12,000 rods a year carry thrust from the pistons of a small air slide to its moving end plate, 79 N pushing and 59 N pulling. Measured from the rod's front end with the slide retracted, a bushing is held on that end by an M3 screw reaching 6 mm in, a rubber lip seal for a 6 mm rod begins at 4.5 mm, and a plain 6 mm bearing follows it; a spacer with a 4.1 mm bore bears on a shoulder at 25.5 mm and is clamped by the piston, whose M4 thread begins at 30.2 mm and takes 6 mm of stud. The rod travels 10 mm forward, and it must be possible to hold it against turning while the bushing is screwed on. If the slide's stop bolt is backed off, the rod goes 1 mm further, until a urethane bumper 1.5 mm thick, which sits round the rod against the spacer, meets the bearing's housing; the slide's two rods then share a blow of 0.055 J.

The seal rubs on this surface at every stroke, so I grind it centreless over its length after turning both ends. The diameter is 5.96 mm, which leaves 0.04 mm in the bearing. 303 stainless won't rust where the grease is wiped off.

Spanner flats 5 mm across start at the front end and stop after 3 mm. That is 1.5 mm short of the seal when retracted, and forward travel only takes them further away. The M3 thread is 7 mm deep for the screw's 6 mm.

Behind the shoulder a 4 mm stud carries the spacer, then the M4 thread. A relief groove 3 mm across lets the thread finish cleanly and lies inside the spacer. It is the weakest section, but the push doesn't reach it. The pull does: 59 N over 7.1 mm² is 8 MPa, besides the tightening. So does the blow on the bumpers, which hold the spacer back while the end plate drags the rod on. I estimate a bumper's stiffness at 1,300 N/mm, so half the blow and 79 N of thrust squeeze it 0.27 mm, with about 360 N. The thrust passes straight from piston to spacer, which leaves 280 N for the groove, or 40 MPa; 303 yields at about 200 MPa.

CAD program (build123d, mm):

```python
"""Piston rod."""

from build123d import *

stroke = 10
overtravel = 1  # left to the rod bumpers when the stop bolt is backed off
lead_in = 0.3
edge_break = 0.2
pitch = {1.6: 0.35, 2.5: 0.45, 3: 0.5, 4: 0.7, 5: 0.8, 8: 1}  # metric coarse, and M8 x 1
body_y = 9.5
ring_margin = 1
bushing_y = 0.5
bushing_l = 8
bushing_screw_d = 3
rod_d, rod_play, rod_flats, rod_flats_l = 6, 0.04, 5, 3
rod_thread_l, rod_drilled = 7, 8.5  # M3
stud_d, stud_in, stud_chamfer, relief_d, relief_w = 4, 6, 0.5, 3, 1.5  # M4 into the piston
ring_t = 1
support_t = 1.5
gland_l = 8.5
bumper_t = 1.5
spacer_t = 1.5
hub_l = 3.2
sides = (-1, 1)
rod_y = bushing_y + bushing_l
support_y = body_y + ring_margin + ring_t
gland_y = support_y + support_t
bumper_y = gland_y + gland_l + stroke + overtravel
spacer_y = bumper_y + bumper_t
rod_l, stud_l = spacer_y - rod_y, spacer_t + hub_l + stud_in
stud_plain_l = spacer_t + hub_l - relief_w
low = (Align.CENTER, Align.CENTER, Align.MIN)


def facing(way, x=0.0, y=0.0, z=0.0):
    """A place whose own z points along one of the six ways."""
    turn = {"+z": (0, 0, 0), "-z": (180, 0, 0), "+y": (-90, 0, 0), "-y": (90, 0, 0), "+x": (0, 90, 0), "-x": (0, -90, 0)}
    return Location((x, y, z), turn[way])


def eased_hole(d, depth, ease=lead_in):
    CounterSinkHole(d / 2, d / 2 + ease, depth, counter_sink_angle=90)


def tapped_hole(d, depth, drilled=None):
    eased_hole(d, depth, edge_break)
    if drilled:
        Hole((d - pitch[d]) / 2, drilled)


with BuildPart() as rod:
    Cylinder((rod_d - rod_play) / 2, rod_l, align=low)
    chamfer(rod.faces().sort_by(Axis.Z)[0].edges(), lead_in)
    with Locations((0, 0, rod_l)):
        Cylinder(stud_d / 2, stud_l, align=low)
    chamfer(rod.faces().sort_by(Axis.Z)[-1].edges(), stud_chamfer)
    with BuildSketch(Plane.XY.offset(rod_l + stud_plain_l - relief_w)):
        Circle(stud_d)
        Circle(relief_d / 2, mode=Mode.SUBTRACT)
    extrude(amount=relief_w, mode=Mode.SUBTRACT)
    with Locations(*[(s * (rod_flats + rod_d) / 2, 0) for s in sides]):
        Box(rod_d, rod_d, rod_flats_l, align=low, mode=Mode.SUBTRACT)
    with Locations(facing("-z")):
        tapped_hole(bushing_screw_d, rod_thread_l, rod_drilled)

result = rod.part
```
